Two rocking shafts in the feed drive of a sewing machine need to be held endwise. The part sits on the shaft next to a bush and runs against the bush's end face.

The shafts are 11.96 mm in diameter, ground and plain. The bushes are bronze, 16 mm outside. At the tightest of the three places there are 10.2 mm between the bush's face and the next lever's hub, and we want 0.2 mm of end play there. The shafts rock through up to 15° at 1,200 a minute; side thrust is light. The fitter sets the part by hand after the shaft is in, and must be able to move it again. Each machine takes three, 900 a year.

The tightest place gives the length: 10 mm in a gap of 10.2 mm leaves the 0.2 mm of play. At the other two places the fitter sets that gap with a feeler.

The thrust is light and the position must stay adjustable, so one radial set screw is enough, and the shaft needs no groove or shoulder. I use an M5 × 5 screw at mid-length. With a 22 mm outside diameter the wall is 5 mm, so the screw has its full length in thread and ends flush with the surface, where it can't catch anything as the shaft rocks. The 22 mm also covers the whole 16 mm face of the bush.

The collar is turned from free-cutting steel bar in one chucking, with the bore reamed to 12 mm and the ends faced square to it, then blackened. Both rims have a 0.5 mm chamfer.

The model, in CadQuery:

```python
"""Shaft collar."""

import cadquery as cq

SHAFT = 12


def make_collar(bore):
    r = bore / 2 + 5
    d = 5
    grub = cq.Workplane("YZ", origin=(0, 0, 5)).circle(d / 2).extrude(r + 0.5)
    return (
        cq.Workplane("XY")
        .circle(r)
        .extrude(10)
        .edges("%CIRCLE")
        .chamfer(0.5)
        .cut(cq.Workplane("XY").circle(bore / 2).extrude(10))
        .cut(grub)
    )


result = make_collar(SHAFT)
```
